- Carries an infrared sensor beside a paella pan, aimed at the middle of the food.
- 500 a year.
- Datum: burner axis (r = 0) and table (z = 0); everything lies in one radial plane.
- Foot: clamps up against a flat bracket face at z 77, from r 265 to 321, by an M6 screw at r 297.5. From r 306 outward the face has a 10.5 mm slot in its middle, through which the lead's tube turns up.
- Must pass below and outside a windshield of r 330, z 82 to 158, and clear a pan rim of r 350 at z 223.
- Sensor eye: r 325, z 384, looking 34° down.
- Window: a 90° cone, 11 mm to 7 mm, 2 mm thick, narrow end toward the food.
- Sensor cover, 30 x 46 mm, on the side away from the food: M3 threads 10 mm to the left (seen from the pan) and 19.5 below the eye, and 10 mm to the right and 16.5 above.
- A 7.94 mm steel tube for the lead runs along the arm.
- Load: 80 N outward at the eye. Heat and steam.

The push decides the section: 80 N × 308 mm of height = 24.6 N·m at the foot. A flat bar of 40 x 4.76 mm, less an 8.1 mm slot, has 120 mm³, so it sees 205 MPa. That is too near the yield of S235, so it is S355.

The slot runs up the middle and takes the lead's tube, which then stands only 1.6 mm proud on either side. Its open end at the toe takes the clamp screw.

From the foot the bar turns up at r 340, outside the windshield. It leans out 14° from z 152 to pass the pan's rim, then in 34° from z 305, which sets the sensor's aim by the bend itself.

The window sits in a 90° countersink from the back. A second countersink, 12 mm wide, opens toward the food and frees the view. Blank and slot are laser-cut, then bent; the window's seat is cut last, in a jig.

The model, in CadQuery:

```python
"""Arm. The lead's tube lies in its slot, whose open end slips over the clamp screw."""

import math
from itertools import pairwise
import cadquery as cq


def sin(angle):
    return math.sin(math.radians(angle))


def cos(angle):
    return math.cos(math.radians(angle))


def tan(angle):
    return math.tan(math.radians(angle))


def polar(r, angle):
    return cq.Vector(r * cos(angle), r * sin(angle), 0)


THICK = 4.76
CLEAR = {2: 2.4, 3: 3.4, 4: 4.5, 5: 5.5, 6: 6.6}  # clearance holes
BRACKET_Z = 77
ARM_W, ARM_R, ARM_BEND_R, ARM_TOE_R, ARM_CORNER = 40, 340, 16, 268, 4
ARM_KINK_Z, ARM_KNEE_Z, ARM_OUT, ARM_IN, ARM_HEAD = 152, 305, 14, 34, 119
ARM_SLOT = 8.1
ARM_SLOT_TO = 1
HEAD_AT = 70
EYE_AT, WINDOW_D, APERTURE_D, FLARE_D = 25, 11, 7, 12
HEAD_SCREWS = ((10, 5.5), (-10, 41.5))

ARM_FOOT_Z = BRACKET_Z - THICK / 2
KNEE = cq.Vector(ARM_R + (ARM_KNEE_Z - ARM_KINK_Z) * tan(ARM_OUT), ARM_KNEE_Z, 0)
ARM_LINE = [
    cq.Vector(ARM_TOE_R, ARM_FOOT_Z, 0),
    cq.Vector(ARM_R, ARM_FOOT_Z, 0),
    cq.Vector(ARM_R, ARM_KINK_Z, 0),
    KNEE,
    KNEE + polar(ARM_HEAD, 90 + ARM_IN),
]
head_at = KNEE + polar(HEAD_AT, 90 + ARM_IN) + polar(THICK / 2, ARM_IN)
HEAD = cq.Plane((head_at.x, 0, head_at.y), (0, 1, 0), (cos(ARM_IN), 0, sin(ARM_IN)))
HEAD_BACK = cq.Plane(
    HEAD.toWorldCoords((0, EYE_AT, -THICK)), (0, 1, 0), (-cos(ARM_IN), 0, -sin(ARM_IN))
)


def shifted(corners, by):
    """A polyline moved to its left."""
    lefts = [cq.Vector(-(b - a).y, (b - a).x, 0).normalized() for a, b in pairwise(corners)]
    mitres = [lefts[0], *((a + b) * (1 / (1 + a.dot(b))) for a, b in pairwise(lefts)), lefts[-1]]
    return [p + m * by for p, m in zip(corners, mitres)]


def rounded(sketch, corners, radii):
    """Draws on from the first corner to the last, rounding those between on radii."""
    for a, b, c, r in zip(corners, corners[1:], corners[2:], radii):
        before, after = (b - a).normalized(), (c - b).normalized()
        setback = r * math.tan(before.getAngle(after) / 2)
        start, end = b - before * setback, b + after * setback
        sketch = sketch.lineTo(start.x, start.y).tangentArcPoint((end.x, end.y), relative=False)
    return sketch.lineTo(corners[-1].x, corners[-1].y)


def bent_strip(corners, t, radius, width):
    """A strip t thick, whose middle runs through corners and rounds them on radius."""
    turns = [
        math.copysign(1, (b - a).cross(c - b).z)
        for a, b, c in zip(corners, corners[1:], corners[2:])
    ]
    left, right = shifted(corners, t / 2), shifted(corners, -t / 2)
    section = cq.Workplane("XZ").workplane(offset=-width / 2).moveTo(left[0].x, left[0].y)
    section = rounded(section, left, [radius - turn * t / 2 for turn in turns])
    section = section.lineTo(right[-1].x, right[-1].y)
    section = rounded(section, right[::-1], [radius + turn * t / 2 for turn in turns[::-1]])
    return section.close().extrude(width)


slot_line = [*ARM_LINE[:4], KNEE + polar(HEAD_AT + ARM_SLOT_TO, 90 + ARM_IN)]
arm = (
    bent_strip(ARM_LINE, THICK, ARM_BEND_R, ARM_W)
    .faces("<X or >Z")
    .edges("not |Y")
    .fillet(ARM_CORNER)
    .cut(bent_strip(slot_line, 2 * THICK, ARM_BEND_R, ARM_SLOT))
)
arm = (
    arm.copyWorkplane(cq.Workplane(HEAD))
    .pushPoints([(0, ARM_SLOT_TO)])
    .hole(ARM_SLOT, 2 * THICK)
    .pushPoints(HEAD_SCREWS)
    .hole(CLEAR[3], 2 * THICK)
    # the window's seat is wider away from the food
    .pushPoints([(0, EYE_AT)])
    .cskHole(APERTURE_D, WINDOW_D, 90, 2 * THICK)
    # the flare frees the sensor's view
    .copyWorkplane(cq.Workplane(HEAD_BACK))
    .pushPoints([(0, 0)])
    .cskHole(APERTURE_D, FLARE_D, 90, THICK)
)

result = arm
```
